Samples in our plasma cleaner lie on a tray that slides out by hand. It carries one loose 200 mm wafer or other parts, 2 kg at most, and is the earthed side of the discharge. Gas must pass down through it.

It runs on two metal racks. Sizes count from the middle between them:

- **Rails:** 210 mm long, inner edges 188 apart; the racks' upright walls are 216 apart.
- **Keepers:** 5.5 mm above the rails, 204 apart, over the middle 140 mm.
- **Stops:** 2 mm high, also 204 apart, at both ends of the rails, with inner faces at 97 mm to front and rear.

The tray must travel 150 mm between the stops, and come out when lifted over them. The shut door is 124 mm in front, the chamber's wall 116 behind. Oxygen plasma surrounds the tray, and a hot electrode hangs above. Quantity: 100 a year.

A flat sheet does nearly everything here, so the tray is laser cut from 2 mm stainless 304 and folded once. Bare stainless steel withstands the plasma and earths itself on the rails.

The body is 200 × 214 mm and passes between the keepers with 2 mm on each side. Near the rear, two wings widen it to 212 mm. They run under the keepers and meet the stops at both ends: 194 mm between stops less 150 of travel makes them 44 long. Pulled right out, a loaded tray tips until its wings catch under the keepers.

Thickness is limited by the lift: 5.5 - 2 for the stop - 2 for the sheet leaves 1.5 mm. Across the 188 mm between the rails, 2 kg in the middle bends it by only about 0.1 mm.

The 361 holes of 2.5 mm have 1,770 mm² together, and those in the corners stay open beside a wafer. In front, a lip 80 mm wide turns up by 12 as a grip.

The part in CadQuery (millimetres):

```python
"""Tray."""

import cadquery as cq

BOTH = (-1, 1)
CORNER_R = 3
BOX = 220
TRAY = 214
TRAY_T = 2
TRAY_HOLE = 2.5
HOLE_PITCH = 10
TRAY_HOLES = 19
TRAY_GRIP, TRAY_GRIP_H, TRAY_HOLES_Y, TRAY_STROKE = 80, 12, 2, 150
RACK_T = 2
TRAY_PLAY = 2
RAIL_L = 210
KEEPER_W = 8
STOP_L = 8
WING_R = 2
TRAY_W, TRAY_WINGS = BOX - 2 * (KEEPER_W + TRAY_PLAY), BOX - 2 * (RACK_T + TRAY_PLAY)  # the wings at its rear run under the keepers, and meet the stops
STOP_Y = RAIL_L / 2 - STOP_L
WING_L = 2 * STOP_Y - TRAY_STROKE


def pair(w, middle=(0, 0)):
    return [(middle[0] + i * w / 2, middle[1]) for i in BOTH]


def make_tray():
    """The earthed shelf: z = 0 is its top, and the upturned lip in front its grip."""
    nose = -TRAY / 2 - 3 * TRAY_T
    shelf = (
        cq.Workplane("XY")
        .rect(TRAY_W, TRAY)
        .extrude(-TRAY_T)
        .edges("|Z")
        .fillet(CORNER_R)
        .faces(">Z")
        .workplane(origin=(0, TRAY_HOLES_Y, 0))
        .rarray(HOLE_PITCH, HOLE_PITCH, TRAY_HOLES, TRAY_HOLES)
        .hole(TRAY_HOLE)
    )
    wings = (
        cq.Workplane("XY")
        .pushPoints(pair(TRAY_WINGS - KEEPER_W, (0, STOP_Y - WING_L / 2)))
        .rect(KEEPER_W, WING_L)
        .extrude(-TRAY_T)
        .edges("|Z and >Y")
        .edges("<X or >X")
        .fillet(WING_R)
    )
    lip = (
        cq.Workplane("YZ")
        .moveTo(nose, TRAY_GRIP_H)
        .lineTo(nose, TRAY_T)
        .tangentArcPoint((2 * TRAY_T, -2 * TRAY_T))
        .lineTo(-TRAY / 2, -TRAY_T)
        .lineTo(-TRAY / 2, 0)
        .lineTo(nose + 2 * TRAY_T, 0)
        .tangentArcPoint((-TRAY_T, TRAY_T))
        .lineTo(nose + TRAY_T, TRAY_GRIP_H)
        .close()
        .extrude(TRAY_GRIP / 2, both=True)
    )
    return shelf.union(wings).union(lip)


result = make_tray()
```
